Design the left wall of the chassis of a robot that lifts 100 kg; 200 a year. x runs rearward from the drive axle, z up from the ground. The inner face is 112 mm from centre.

It is welded to a floor plate (top z 57; slots 20.2 × 3.2 mm at x −235, 25, 170) and to cross channels 64 and 40 mm wide at x −268 and 302, top z 210. It closes caster boxes at z 57–87, x −371 to −273 and 228 to 338.

Two 20 mm lift shafts, x −188.5 and 249.4, z 150, drop in with gears fitted. Their housings have 42 mm spigots, M3 screws on a 37 mm square, and bring 750 N.

Inside hang guide blocks (M5, x −64 ± 15 and 113 ± 15, z 184; posts 24 mm inboard), a converter (M4, 80 × 56 mm about x 25, z 153) and a camera bracket (M4, x −292 and −272, z 128). Cable grommets, 56 × 34 mm: x/z −122/170, 0/87, 180/93. A pivot nut needs access at −210/78.

The wall carries the lift's bearings and joins almost everything else, so it should be one flat part with every hole cut in one go. I laser it from 3 mm S235 and fold it once.

The shafts arrive with gears on, so a closed hole won't do. Each opening is a keyhole: a 42.2 mm circle with a 22 mm slot up to the top edge. The housing's spigot then sits in the circle, and 750 N on 42 × 3 mm is only 6 N/mm².

Between the two slots the top edge is long and free, so from x −150 to 208 it gets a flange, folded outward because the posts stand just inside. The ends rise to z 203 to meet the cross channels, and low tongues run out to x −371 and 338 to close the caster boxes.

Three tenons locate the wall in the floor. A 28 mm hole lets a socket reach the pivot nut. Windows take out weight. Two upright slots and one small rectangular one stay empty here: in the right wall they take the chain tensioners and the limit switches' bracket, and both walls are cut to one pattern and folded opposite ways.

CAD program (CadQuery, mm):

```python
"""Left web."""

import math
import cadquery as cq

shell_z = 55
camera_z = 128
gap = 0.2  # play of the housings' spigots in their circles, and of a tenon in the small rectangular slot
post_xs = (-64, 113)
floor_t = 2
frame_t = 3
base_top = shell_z + floor_t
web_y, web_xs, web_top, web_low = 112, (-302, 324), 203, 188
web_flange_xs, web_flange_y = (-150, 208), 135
web_tab_xs, tenon_l = (-235, 25, 170), 20
web_windows = ((-162, 88, 44, 36), (-104, 88, 44, 36), (-54, 88, 30, 36), (-60, 142, 40, 44), (52, 87, 30, 34), (25, 153, 60, 52), (182, 131, 52, 22), (301, 140, 26, 68))  # x, z, length, height
cable_ports, port_size, port_r = ((-122, 170), (0, 87), (180, 93)), (56, 34), 8  # cables pass the webs only here, in grommets
bridge_x = 302
bridge_w = 40
front_bridge_x = -268
front_bridge_w = 64
tower_ls = (98, 110)
camera_leg_xs = (-292, -272)
caster_xs = (-322, 283)
caster_h = 84
rocker_arm = 210
pivot_z = 78
chain_pitch = 9.525
chain_links = 110
sprocket_teeth = 18
chain_slack = 0.3  # off the shafts' distance, so that the chain is never tight
chain_plate_h = 8.2
tensioner_xs, tensioner_travel = (-120, 170), 25  # slots for the right wall's two chain tensioners; in the left wall they stay empty
shoe_d = 24
sprocket_r = chain_pitch / 2 / math.sin(math.pi / sprocket_teeth)
shaft_z, front_shaft_x = 150, -188.5
shaft_xs = (front_shaft_x, front_shaft_x + (chain_links - sprocket_teeth) / 2 * chain_pitch - chain_slack)
shaft_d = 20
housing_spigot_d = 42
housing_holes = 37
guide_z = 170
guide_h = 28
guide_holes = 30
limit_tab_z = 110
side_unit_at = (25, 153)
CLEAR = {2.5: 2.9, 3: 3.4, 4: 4.5, 5: 5.5, 6: 6.6, 8: 9}
SIDES = ENDS = (-1, 1)  # left and right; nose and tail
web_outer_y = web_y + frame_t
tensioner_zs = [shaft_z + s * (sprocket_r - (chain_plate_h + shoe_d) / 2) for s in SIDES]
tower_top = caster_h + frame_t


def grid(dx, dy, x=0, y=0):
    return [(x + i * dx / 2, y + j * dy / 2) for i in (-1, 1) for j in (-1, 1)]


def pair(dx, dy, x=0, y=0):
    return [(x + i * dx / 2, y + i * dy / 2) for i in (-1, 1)]


housing_screws = [p for x in shaft_xs for p in grid(housing_holes, housing_holes, x, shaft_z)]
guide_screws = [p for x in post_xs for p in pair(guide_holes, 0, x, guide_z + guide_h / 2)]
side_unit_holes = (80, 56)
side_unit_screws = grid(*side_unit_holes, *side_unit_at)
camera_leg_screws = [(x, camera_z) for x in camera_leg_xs]

(x0, x1), (f0, f1) = web_xs, web_flange_xs
nose, tail = [x + e * l / 2 for e, x, l in zip(ENDS, caster_xs, tower_ls)]  # its low ends close the caster towers
fold_z = web_top - 2 * frame_t
front_cheek, rear_cheek = front_bridge_x + front_bridge_w / 2 + 4, bridge_x - bridge_w / 2 - 4
tenons = [p for x in web_tab_xs for p in ((x - tenon_l / 2, base_top), (x - tenon_l / 2, shell_z), (x + tenon_l / 2, shell_z), (x + tenon_l / 2, base_top))]
# a third number in a point is the radius of that corner
edge = [(x0, tower_top, 6), (nose, tower_top, 2), (nose, base_top), *tenons, (tail, base_top), (tail, tower_top, 2), (x1, tower_top, 6),
        (x1, web_top, 2), (rear_cheek, web_top, 2), (rear_cheek, web_low, 3), (f1, web_low, 3), (f1, fold_z),
        (f0, fold_z), (f0, web_low, 3), (front_cheek, web_low, 3), (front_cheek, web_top, 2), (x0, web_top, 2)]

face = cq.Workplane("XZ", origin=(0, -web_y, 0))  # the inner face; it looks outward, toward -y
web = face.polyline([p[:2] for p in edge]).close().extrude(frame_t)
for r in (2, 3, 6):
    corners = [p[:2] for p in edge if p[2:] == (r,)]
    web = web.edges("|Y").filter(lambda e: (round(e.Center().x, 3), round(e.Center().z, 3)) in corners).fillet(r)

flange = (
    cq.Workplane("YZ", origin=(f0, 0, 0))
    .moveTo(-web_y, fold_z - 1)
    .lineTo(-web_y, fold_z)
    .tangentArcPoint((-web_outer_y - frame_t, web_top), relative=False)
    .lineTo(-web_flange_y, web_top)
    .lineTo(-web_flange_y, web_top - frame_t)
    .lineTo(-web_outer_y - frame_t, web_top - frame_t)
    .tangentArcPoint((-web_outer_y, fold_z), relative=False)
    .lineTo(-web_outer_y, fold_z - 1)
    .close()
    .extrude(f1 - f0)
    .edges("|Z and <Y")
    .fillet(3)
)
web = web.union(flange)

# keyholes: the shafts drop in, the housings' spigots close them
web = web.cut(face.pushPoints([(x, shaft_z) for x in shaft_xs]).circle((housing_spigot_d + gap) / 2).extrude(frame_t))
web = web.cut(face.pushPoints([(x, (shaft_z + web_top) / 2) for x in shaft_xs]).rect(shaft_d + 2, web_top - shaft_z).extrude(frame_t))

for x, z, l, h in [*web_windows, *[(*p, *port_size) for p in cable_ports]]:
    web = web.cut(face.moveTo(x, z).rect(l, h).extrude(frame_t).edges("|Y").fillet(port_r))

web = web.cut(face.moveTo(front_shaft_x, limit_tab_z + frame_t / 2).rect(tenon_l + gap, frame_t + gap).extrude(frame_t))
tensioner_slots = [(x, z + s * tensioner_travel / 2) for s, x, z in zip(SIDES, tensioner_xs, tensioner_zs)]
web = web.cut(face.pushPoints(tensioner_slots).slot2D(tensioner_travel + CLEAR[6], CLEAR[6], 90).extrude(frame_t))

for points, d in (
    ([(-rocker_arm, pivot_z)], 28),  # the way in for the pivot nut
    (guide_screws, CLEAR[5]),
    (side_unit_screws + camera_leg_screws, CLEAR[4]),
    (housing_screws, 3),
):
    web = web.cut(face.pushPoints(points).circle(d / 2).extrude(frame_t))

result = web
```
